At both ends of a motor's stator stack, each of twelve teeth needs a part that guides the winding wire round the tooth and keeps it away from the steel; that makes 72,000 a year. Radii are from the motor's axis, heights from the stack's end face. The tooth is 7.5 mm wide and meets the yoke at 44 mm; slot liners of 0.25 mm film cover both its flanks and stand 3 mm out of the stack. The coil, 0.71 mm wire pulled tight, fills radii 30.2 to 42.9 mm. A retaining ring with a 46 mm inner radius drops 2 mm pegs, 9 mm long, into 2.3 mm holes at 47.4 mm on the tooth's centreline, at least 4 mm deep. The housing's bore is 49.3 mm in radius, the rotor's 27.1 mm, and a circuit board lies at 17.3 mm. The winding runs hot and is potted later.

The wire needs a smooth, stiff, insulating saddle that survives a hot winding, in large numbers: injection-moulded PPS-GF40.

- **Plinth:** 3.3 mm high and shaped like tooth and yoke. The liners' 3 mm cuffs lap it, so they locate the cap and leave no straight gap from wire to steel.
- **Crown:** a half round of 4.1 mm radius, just wider than the tooth with its liners, so the wire bends gently and clears the edges.
- **Cheeks:** 1.6 mm thick at the root; the draft thins the outer one to 1.1 mm at its top. The inner one is 10 mm high; the outer one, 14 mm, reaches the board and has two grooves for the coil's ends.
- **Foot:** 1.6 mm thick, under the retaining ring and forked round its peg. Foot and plinth use 4.9 mm of the peg and leave 4.1 mm in the stack. The ring's bore backs the outer cheek against the coil.

Plinth and crown are cored from below to avoid a thick, sinking middle.

The model, in FreeCAD:

```python
"""End cap. X runs outward along the tooth; the plinth, below z = 0, stands on the stack's end face."""

import math

import FreeCAD as App
import Part
from FreeCAD import Vector

DRAFT, CORE_DRAFT = 1, 2
TOOTH_W = 7.5
YOKE_R = 44
SLOT_FILLET = 0.5
PEG_R = 47.4
PEG_HOLE = 2.3
LINER_CUFF, CUFF_PLAY = 3, 0.3  # the liner stands out of both ends of the stack, and laps the end caps' plinths
PLINTH_H = LINER_CUFF + CUFF_PLAY
COIL_IN_R = 30.2
COIL_OUT_R = 42.9
COIL_CORE_R = 4.1
CAP_WALL, CAP_H, CAP_INNER_H, CAP_OUTER_W, CAP_INNER_W = 1.6, 14, 10, 21, 13
CAP_FOOT_R = 48.5  # clears the housing's bore by 0.8 mm

inner, outer = COIL_IN_R - 0.1, COIL_OUT_R + 0.1


def tapered(profile, height, taper):
    """Solid from z = 0 to height; profile(inset, z) draws its outline."""
    inset = abs(height) * math.tan(math.radians(taper))
    return Part.makeLoft([profile(0, 0), profile(inset, height)], True, True)


def cheek(x, width, height):
    def profile(inset, z):
        dx, dy = CAP_WALL / 2 - inset, width / 2 - inset
        corners = [(-dx, -dy), (dx, -dy), (dx, dy), (-dx, dy), (-dx, -dy)]
        return Part.makePolygon([Vector(x + px, py, z) for px, py in corners])

    return tapered(profile, height, DRAFT)


def plinth_profile(inset, z):
    x0, x1, x2 = inner - CAP_WALL + inset, YOKE_R + inset, YOKE_R + CAP_WALL - inset
    y1, y2 = TOOTH_W / 2 - inset, CAP_OUTER_W / 2 - 1 - inset
    r = SLOT_FILLET + inset
    k = r * math.sqrt(0.5)

    def line(a, b):
        return Part.LineSegment(Vector(*a, z), Vector(*b, z)).toShape()

    def arc(a, b, c):
        return Part.Arc(Vector(*a, z), Vector(*b, z), Vector(*c, z)).toShape()

    return Part.Wire([
        line((x0, -y1), (x1 - r, -y1)),
        arc((x1 - r, -y1), (x1 - r + k, -y1 - r + k), (x1, -y1 - r)),
        line((x1, -y1 - r), (x1, -y2)),
        line((x1, -y2), (x2, -y2)),
        line((x2, -y2), (x2, y2)),
        line((x2, y2), (x1, y2)),
        line((x1, y2), (x1, y1 + r)),
        arc((x1, y1 + r), (x1 - r + k, y1 + r - k), (x1 - r, y1)),
        line((x1 - r, y1), (x0, y1)),
        line((x0, y1), (x0, -y1)),
    ])


def hollow_profile(inset, z):
    x = (inner + outer) / 2
    dx = (outer - inner - 1) / 2 - 1.5
    dy = TOOTH_W / 2 - CAP_WALL - 1.5
    arcs = [
        Part.makeCircle(1.5 - inset, Vector(x + sx * dx, sy * dy, z), Vector(0, 0, 1), angle, angle + 90)
        for sx, sy, angle in ((1, 1, 0), (-1, 1, 90), (-1, -1, 180), (1, -1, 270))
    ]
    edges = []
    for i, arc in enumerate(arcs):
        following = arcs[(i + 1) % 4]
        edges += [arc, Part.makeLine(arc.Vertexes[-1].Point, following.Vertexes[0].Point)]
    return Part.Wire(edges)


# Crown that the wire runs over
crown_l = outer - inner + CAP_WALL
crown = Part.makeCylinder(COIL_CORE_R, crown_l, Vector(inner - CAP_WALL / 2, 0, 0), Vector(1, 0, 0))
crown = crown.common(
    Part.makeBox(crown_l + 2, 4 * COIL_CORE_R, 2 * COIL_CORE_R,
                 Vector(inner - CAP_WALL / 2 - 1, -2 * COIL_CORE_R, 0))
)

# Inner and outer cheek
inner_cheek = cheek(inner - CAP_WALL / 2, CAP_INNER_W, CAP_INNER_H)
outer_cheek = cheek(outer + CAP_WALL / 2, CAP_OUTER_W, CAP_H)

# Wire grooves
top = 2.4 / 2
bottom = top - CAP_H / math.tan(math.radians(88))
for y in (-CAP_OUTER_W / 4, CAP_OUTER_W / 4):
    corners = [(-bottom, CAP_H / 2), (bottom, CAP_H / 2), (top, 1.5 * CAP_H), (-top, 1.5 * CAP_H), (-bottom, CAP_H / 2)]
    groove = Part.Face(Part.makePolygon([Vector(outer - 1, y + py, pz) for py, pz in corners]))
    outer_cheek = outer_cheek.cut(groove.extrude(Vector(CAP_WALL + 2, 0, 0)))

# Foot under the peg ring, forked round its peg; the ring's bore backs the outer cheek
foot = Part.makeCylinder(CAP_FOOT_R, CAP_WALL).common(
    Part.makeBox(2 * CAP_H, CAP_OUTER_W - 2, CAP_WALL,
                 Vector(outer + CAP_WALL / 2, -(CAP_OUTER_W - 2) / 2, 0))
)
r = PEG_HOLE / 2
slot = Part.Wire([
    Part.Arc(Vector(PEG_R, r, 0), Vector(PEG_R - r, 0, 0), Vector(PEG_R, -r, 0)).toShape(),
    Part.makeLine(Vector(PEG_R, -r, 0), Vector(PEG_R + PEG_HOLE, -r, 0)),
    Part.makeLine(Vector(PEG_R + PEG_HOLE, -r, 0), Vector(PEG_R + PEG_HOLE, r, 0)),
    Part.makeLine(Vector(PEG_R + PEG_HOLE, r, 0), Vector(PEG_R, r, 0)),
])
foot = foot.cut(Part.Face(slot).extrude(Vector(0, 0, CAP_WALL)))

# The plinth follows tooth and yoke; the cuffs of two liners lap it and keep the cap on its tooth
plinth = tapered(plinth_profile, -PLINTH_H, CORE_DRAFT)

cap = crown.fuse(inner_cheek).fuse(outer_cheek).fuse(foot).fuse(plinth).removeSplitter()

# Plinth and crown are cored from below
cap = cap.cut(tapered(hollow_profile, COIL_CORE_R - CAP_WALL - 0.5, 25))
cap = cap.cut(tapered(hollow_profile, -PLINTH_H, -DRAFT))

result = cap.removeSplitter()
Part.show(result)
```
